To level the edge of a hand plane's cutter, a thumb lever lies under the cutter and pushes its upper end sideways. Measure from the lever's pivot, a rivet with a 3.2 mm tail: 8.5 mm toward the edge the lever carries a disc on a 4 mm stub, which needs about 120 N. The other way, the iron bed ends at 8.5 mm and the cutter's top at up to 51 mm. The recess in the bed is 16 mm wide and reaches 15.5 mm past the pivot on the disc's side; from its floor to the cutter is 3 mm. The lever swings 18° each way and must be easy to find and push with a thumb from behind. It will see damp, and 20,000 are made a year.

A flat lever with two holes and a thumb tab is a natural pressing, so it is pierced, cut and bent from 1.9 mm C45 strip in a progressive die, then zinc plated. In the 3 mm recess that thickness leaves 1.1 mm under the cutter.

The lever reaches 62.5 mm from the pivot, about 11 mm past the cutter's top. At the middle of the tab, 54 mm out, the thumb needs 120 × 8.5 / 54 = 19 N.

It is 10 mm wide round the holes, which leaves about 3 mm of steel beside the stub's hole, and narrows to 4.5 mm at the tab. Just outside the bed, 11.5 mm from the pivot, it bends 6° away from the cutter to give the thumb room. The tab is 17 mm long and folded down from one edge, so the thumb meets a broad face instead of a 1.9 mm edge. Its inside radius of 2.9 mm is one and a half thicknesses.

The model, in CadQuery:

```python
"""Lateral lever."""

import math

import cadquery as cq

LEVER_T = 1.9
LEVER_W = 10
LEVER_END_W = 4.5
LEVER_L = 62.5
LEVER_KNEE, LEVER_DROOP, LEVER_R, TAB_L, TAB_H, TAB_OUT = 11.5, 6, 2.9, 17, 5, 0.3
DISC_ARM = 8.5
STUB_D = 4
TAIL_D = 3.2

nose, w, edge = -DISC_ARM - LEVER_W / 2, LEVER_W / 2, LEVER_END_W / 2
fold = LEVER_END_W / 2 + TAB_OUT

# Flat root, from the nose to the knee
root = (
    cq.Workplane("XY", origin=(nose, 0, 0))
    .box(LEVER_KNEE - nose, LEVER_W, LEVER_T, centered=(False, True, False))
    .edges("|Z and <X")
    .fillet(w - 0.5)
)

# Tapered tail, laid flat
tail = (
    cq.Workplane("XY")
    .polyline([
        (LEVER_KNEE, -w),
        (LEVER_KNEE + 1, -w),
        (LEVER_L - TAB_L, -edge),
        (LEVER_L, -edge),
        (LEVER_L, fold),
        (LEVER_L - TAB_L, fold),
        (LEVER_L - TAB_L, edge),
        (LEVER_KNEE + 1, w),
        (LEVER_KNEE, w),
    ])
    .close()
    .extrude(LEVER_T)
    .edges("|Z and >X")
    .edges("<Y")
    .fillet(1.5)
)

# Quarter bend between the tail and its thumb tab
outer, diagonal = LEVER_R + LEVER_T, math.sqrt(0.5)
tab_bend = (
    cq.Workplane("YZ", origin=(LEVER_L - TAB_L, fold, -LEVER_R))
    .moveTo(0, LEVER_R)
    .lineTo(0, outer)
    .threePointArc((outer * diagonal, outer * diagonal), (outer, 0))
    .lineTo(LEVER_R, 0)
    .threePointArc((LEVER_R * diagonal, LEVER_R * diagonal), (0, LEVER_R))
    .close()
    .extrude(TAB_L)
)

# Thumb tab, hanging down from the bend
thumb_tab = (
    cq.Workplane(cq.Plane((0, fold + LEVER_R, -LEVER_R), (1, 0, 0), (0, 1, 0)))
    .polyline([(LEVER_L, 0), (LEVER_L, TAB_H), (LEVER_L - TAB_L / 2, TAB_H), (LEVER_L - TAB_L, 0)])
    .close()
    .extrude(LEVER_T)
    .edges("|Y and <Z")
    .edges("<X")
    .fillet(2 * TAB_H)
    .edges("|Y and <Z")
    .edges(">X")
    .fillet(TAB_H - 0.5)
)

tail = (
    tail.union(tab_bend)
    .union(thumb_tab)
    .rotate((LEVER_KNEE, 0, -LEVER_R), (LEVER_KNEE, 1, -LEVER_R), LEVER_DROOP)
)

knee = (
    cq.Workplane("YZ", origin=(LEVER_KNEE, 0, 0))
    .moveTo(0, LEVER_T / 2)
    .rect(LEVER_W, LEVER_T)
    .revolve(LEVER_DROOP, (0, -LEVER_R), (1, -LEVER_R))
)

holes = (
    cq.Workplane("XY")
    .circle(TAIL_D / 2 + 0.05)
    .moveTo(-DISC_ARM, 0)
    .circle(STUB_D / 2 + 0.05)
    .extrude(LEVER_T)
)

result = root.union(knee).union(tail).cut(holes)
```
